Piston rod for a single-acting cylinder that lifts a grapple's head; weight brings it back.

- Push: 49 kN at peak pressure. Stroke 120 mm.
- Inner end: an iron piston, 32 mm thick, for a 50 mm bore. A joint may go up to 25 mm deep into it.
- Gland: 30 mm long, with a wiper. Measured from its inner face, the piston stops 1 mm short when the rod is fully out.
- Outer end: a steel eye with a flat face, welded on. That face must stay at least 4 mm clear of the gland when the rod is fully in.
- Pins at both ends of the cylinder, 359 mm apart when extended.
- Rain and grit on the bare rod. 150 a year.

Length comes first: 1 mm to the gland, 30 mm of gland, 120 mm of stroke and nearly 5 mm of air give 156 mm between piston and eye.

Buckling does not set the diameter. A 30 mm rod over 359 mm is too stocky for Euler's formula, whose 640 kN would mean 900 MPa; it yields first, at about 215 kN in normalized C45, which is over four times the push. The shoulder that pushes on the piston does. An M16x1.5 stud, 20 mm long, holds the piston, and round it a 30 mm rod leaves about 410 mm² after its chamfer, so the iron sees 120 MPa. A 20 mm rod would leave some 50 mm² and crush it.

The rod is turned from C45, ground and hard chromed, because it stands bare in grit and the wiper runs on it. It is turned 0.1 mm under size for the chrome. An undercut behind the thread lets the piston seat on the shoulder. The outer end has a 4 mm chamfer as a weld groove; C45 is preheated for that weld.

The part in build123d (millimetres):

```python
"""Ram. z = 0 is the shoulder that the piston seats on, 1 mm short of the gland's inner face when the rod is fully out; z rises toward the eye."""

from build123d import *

ROD_PLAY = 0.1  # piston rods, before their chrome
RAM_D = 30
RAM_L = 156
RAM_STUD_D = 16
RAM_STUD_L = 20


def half_section(points):
    """Half the section of a turned piece through (radius, z); a third number chamfers that corner."""
    corners = []
    for before, point, after in zip(points[-1:] + points, points, points[1:] + points[:1]):
        corner = Vector(point[:2])
        corners += [corner + (Vector(p[:2]) - corner).normalized() * point[2] for p in (before, after)] if point[2:] else [corner]
    with BuildSketch(Plane.XZ) as sketch:
        with BuildLine():
            Polyline(*corners, close=True)
        make_face()
    return sketch.sketch


def groove(radius, z, width, floor):
    """Corners of a groove in a face at that radius, in rising z."""
    return [(radius, z), (floor, z), (floor, z + width), (radius, z + width)]


r, stud = (RAM_D - ROD_PLAY) / 2, RAM_STUD_D / 2
with BuildPart() as part:
    revolve(half_section([(0, -RAM_STUD_L), (stud, -RAM_STUD_L, 1.2), *groove(stud, -3, 3, stud - 1.1)[:3], (r, 0, 1), (r, RAM_L, 4), (0, RAM_L)]), Axis.Z)

result = part.part
```
